Hold a 3.3 kg battery down in a vehicle that gets jolted, and carry its switchgear on top. The battery is 118 mm long, 138 mm wide and 106 mm high, with foam under and over it that is 3 mm thick when squeezed. A connector rises from its top, starting 53 mm to one side of the centre. M5 studs stand up from the tray 71 mm ahead of and behind the battery's centre, 35 mm either side. On top go a contactor (30 mm high) and a fuse holder (22 mm), each on two M4 fixings 62 mm apart, and two small charging units (12 mm) on fixings 36 mm apart. A deck closes the space 151 mm above the tray. It's dry inside. Build rate is 400 a year.

One bent strip can do both jobs: a bridge over the battery whose flat top is the switchgear's shelf. It is laser cut from 2 mm 5052-H32, which bends to a 2 mm inside radius without cracking. The feet are bent first, then the legs.

The inside is 119 mm long, 0.5 mm more than the battery at each end. The height over all is 114 mm: 106 mm of battery, two foams at 3 mm and the sheet. Tightening the feet down therefore squeezes the foam by a set amount. The contactor's top comes to 144 mm, 7 mm below the deck.

The strap is 100 mm wide, so its edge passes 3 mm from the connector. Each foot reaches 19 mm out from its leg. Its holes are 6.5 mm for M5 studs, since four bends add up their errors between one foot and the other. A plain M5 nut won't do on them: its face is only about 7 mm across, and a stud 0.75 mm off centre leaves the hole's far edge 4 mm from the stud's axis, beyond that face. The feet therefore take M5 flange nuts, whose face is nearly 10 mm across and still reaches almost 1 mm past that edge. They are set with medium threadlocker against the jolts.

Eight 4 mm holes in the top take clinched M4 studs for the switchgear, so its nuts can be driven from above, also with the battery in place.

CAD program (FreeCAD, mm):

```python
"""Battery strap."""

import FreeCAD as App
import Part
from FreeCAD import Vector

BATTERY = (138, 118, 99)
BMS_T = 7
TRAY_T = 2
FOAM_FITTED = 3
STRAP_W, STRAP_FOOT, STRAP_STUDS, BATTERY_PLAY = 100, 20, (70, 142), 0.5
STRAP_H = BATTERY[2] + BMS_T + 2 * FOAM_FITTED + TRAY_T
CONTACTOR_Y, FUSE_Y, SWITCHGEAR_SCREW_X = 22, -25, 31
CHARGE_UNIT_X = 25
CHARGE_UNIT_Y = -48
CHARGE_SCREW_X = 18


def corners(size, centre=(0, 0)):
    return [(centre[0] + i * size[0] / 2, centre[1] + j * size[1] / 2) for j in (-1, 1) for i in (-1, 1)]


def rounded(shape, points, radius):
    """The shape with its edges along X through the (±y, z) points filleted."""
    edges = [e for e in shape.Edges
             if any(Vector(0, abs(e.CenterOfMass.y), e.CenterOfMass.z).distanceToPoint(Vector(0, y, z)) < 0.01
                    and abs(e.CenterOfMass.x) < 0.01 for y, z in points)]
    return shape.makeFillet(radius, edges)


STRAP_HALF = BATTERY[1] / 2 + BATTERY_PLAY + TRAY_T / 2
SWITCHGEAR_HOLES = [*((side * SWITCHGEAR_SCREW_X, y) for y in (CONTACTOR_Y, FUSE_Y) for side in (1, -1)),
                    *((x + side * CHARGE_SCREW_X, CHARGE_UNIT_Y) for x in (-CHARGE_UNIT_X, CHARGE_UNIT_X) for side in (1, -1))]
STRAP_HOLE_D = 6.5  # for M5 studs, under flange nuts

inner, outer, end = STRAP_HALF - TRAY_T / 2, STRAP_HALF + TRAY_T / 2, STRAP_HALF + STRAP_FOOT
half = [(outer, STRAP_H), (outer, TRAY_T), (end, TRAY_T), (end, 0), (inner, 0), (inner, STRAP_H - TRAY_T)]
outline = [Vector(-STRAP_W / 2, y, z) for y, z in half + [(-y, z) for y, z in half[::-1]]]
strap = Part.Face(Part.makePolygon(outline + outline[:1])).extrude(Vector(STRAP_W, 0, 0))

# bent to an inside radius of one thickness
strap = rounded(strap, [(inner, STRAP_H - TRAY_T), (outer, TRAY_T)], TRAY_T)
strap = rounded(strap, [(outer, STRAP_H), (inner, 0)], 2 * TRAY_T)

holes = [Part.makeCylinder(STRAP_HOLE_D / 2, STRAP_H + 2, Vector(x, y, -1)) for x, y in corners(STRAP_STUDS)]
holes += [Part.makeCylinder(4 / 2, STRAP_H + 2, Vector(x, y, -1)) for x, y in SWITCHGEAR_HOLES]

result = strap.cut(holes)
Part.show(result)
```
